400 a year, one for each finger of a prosthetic hand: the fixed half of the knuckle.

Datum is the knuckle axis; ahead is toward the fingertip, up toward the back of the hand. A 2.96 mm spindle lies on it, with an M4 x 0.5 head beyond 6.2 mm from centre. It carries a toothed wheel, 5.8 mm wide and 14.5 across, which must not turn: it has a flat 4.5 mm behind the axis, and a cord keeper, also 5.8 mm wide, that runs from 0.8 mm behind the axis to 2 mm ahead and reaches 7.25 mm down. The finger's link, 12.3 mm wide, swings on the same spindle from 0 to 90 degrees. Open, its heel lies 4.55 mm above the axis and its chin 2.05 mm above; stop it on these. The link also carries a gear guard, 2.4 mm wide and 7.3 to 8.2 mm from the axis, which swings under the knuckle and at 90 degrees ends 31 degrees behind straight down.

Behind, the hand offers a round-ended socket, 10 by 5 mm and 5 deep, its mouth 12 mm back and its centre 1.5 mm down. An M3 screw rises into it, 2.4 mm past the mouth.

A snap-on fairing is 16.6 mm wide inside, with a 2.2 mm pip on each side, 8.8 mm behind the axis and 1.5 mm down. The knuckle holds 3.2 N m.

This is a small fork with close faces, and 400 a year do not pay for a casting tool, so I mill it from 6061-T6 and anodise it.

Two 2 mm cheeks stand 12.4 mm apart, which leaves the link 0.05 mm a side. One is bored 3 mm for the spindle and the other threaded for its head. The width of 16.4 mm fits inside the fairing, whose pips snap into 2.5 mm holes in the flanks.

The wheel's flat bears on a rib 4.4 mm wide. The rib's top is 4.5 mm above the axis, so 3.2 N m press it with at least 710 N; it is therefore backed by solid metal. Bays beside it give the link room.

The top face, at 4.5 mm, meets the heel. The floor's front edge, 2 mm ahead of the axis, meets the chin at 90 degrees. A T-slot through the 1.1 mm floor is there to let the keeper down and the gear guard pass. Its crossbar starts 1.5 mm behind the axis, so that its rear corners, rounded to 1.1 mm, clear the keeper's square corners by 0.115 mm; from 1.2 mm behind, they would foul them by 0.04 mm.

A tenon of 9.94 by 4.94 mm plugs into the socket, with a recess for the screw's tip.

The part in build123d (millimetres):

```python
"""Knuckle block."""

import math
from build123d import *

TRAVEL = 90
WHEEL_FLAT = -4.5
ANCHOR_X = (-0.8, 2)
LEAD_IN = 0.3
SPINDLE_D = 3
SPINDLE_HEAD = 4
BACK, BLOCK_W, PALM_Z, BLOCK_TOP, BLOCK_NOSE_X = -12, 16.4, -7, 4.5, 1
CHEEK_IN, BLOCK_FLOOR, POCKET_X, RIB_W = 6.2, -5.9, -6.2, 4.4
SLOT_W = 3
CROSS_W = 6.2
CROSS_X = -1.5  # the crossbar's rounded corners clear the keeper's square ones
TENON_W, TENON_H, TENON_L, TENON_Z, TENON_PLAY = 10, 5, 4.8, -1.5, 0.06
LOCK_X = BACK - 2.4
LOCK_TIP = -2
CLIP_AT = (-8.8, -1.5)
ALONG_Y = Rot(X=-90)
UP, DOWN = (Align.CENTER, Align.CENTER, Align.MIN), (Align.CENTER, Align.CENTER, Align.MAX)


def panel(x0, x1, y0, y1, r=0):
    """A rectangle given by its edges."""
    with BuildSketch() as sketch:
        with Locations(((x0 + x1) / 2, (y0 + y1) / 2)):
            Rectangle(x1 - x0, y1 - y0)
        if r:
            fillet(sketch.vertices(), r)
    return sketch.sketch


travel = TRAVEL

stop = (ANCHOR_X[1] - PALM_Z * math.cos(math.radians(travel))) / math.sin(math.radians(travel))
with BuildPart() as part:
    with BuildSketch(Plane.XZ):
        with Locations((BLOCK_NOSE_X, 0)):
            Circle(-PALM_Z)
        add(panel(BACK, BLOCK_NOSE_X, PALM_Z, BLOCK_TOP))
        add(panel(BACK, 10, BLOCK_TOP, 10), mode=Mode.SUBTRACT)
    extrude(amount=BLOCK_W / 2, both=True)
    with BuildSketch(Plane.YZ.offset(BACK)):
        with Locations((0, TENON_Z)):
            SlotOverall(TENON_W - TENON_PLAY, TENON_H - TENON_PLAY)
    extrude(amount=-TENON_L)
    chamfer(part.faces().sort_by(Axis.X)[0].edges(), 0.3)
    with BuildSketch(Plane.XY.offset(BLOCK_FLOOR)):  # the rib between the bays keeps the wheel from turning
        add(panel(POCKET_X, 12, RIB_W / 2, CHEEK_IN, 1.6))
        mirror(about=Plane.XZ)
        add(panel(WHEEL_FLAT - 0.02, 12, -CHEEK_IN, CHEEK_IN))
    extrude(amount=12, mode=Mode.SUBTRACT)
    with BuildSketch(Plane.XY.offset(PALM_Z)):  # T-slot for the cord keeper and the gear guard
        add(panel(BACK + 0.5, 5, -SLOT_W / 2, SLOT_W / 2, 1.1))
        add(panel(CROSS_X, 5, -CROSS_W / 2, CROSS_W / 2, 1.1))
        add(panel(stop, 12, -CHEEK_IN, CHEEK_IN, 1.1))
    extrude(amount=BLOCK_FLOOR - PALM_Z + 0.2, mode=Mode.SUBTRACT)
    with Locations(*[Pos(WHEEL_FLAT, s * CHEEK_IN, BLOCK_TOP) * Rot(X=45) for s in (-1, 1)]):  # lead-ins for the link
        Box(14, LEAD_IN * math.sqrt(2), LEAD_IN * math.sqrt(2), align=(Align.MIN, Align.CENTER, Align.CENTER), mode=Mode.SUBTRACT)
    with Locations(ALONG_Y):
        Cylinder(SPINDLE_D / 2, BLOCK_W, align=DOWN, mode=Mode.SUBTRACT)
        Cylinder(SPINDLE_HEAD / 2, BLOCK_W, align=UP, mode=Mode.SUBTRACT)  # M4 x 0.5
    with Locations(Pos(CLIP_AT[0], 0, CLIP_AT[1]) * ALONG_Y):
        Cylinder(2.5 / 2, BLOCK_W, mode=Mode.SUBTRACT)
    with Locations((LOCK_X, 0, LOCK_TIP)):
        Cylinder(3.1 / 2, 3, align=DOWN, mode=Mode.SUBTRACT)

result = part.part
```
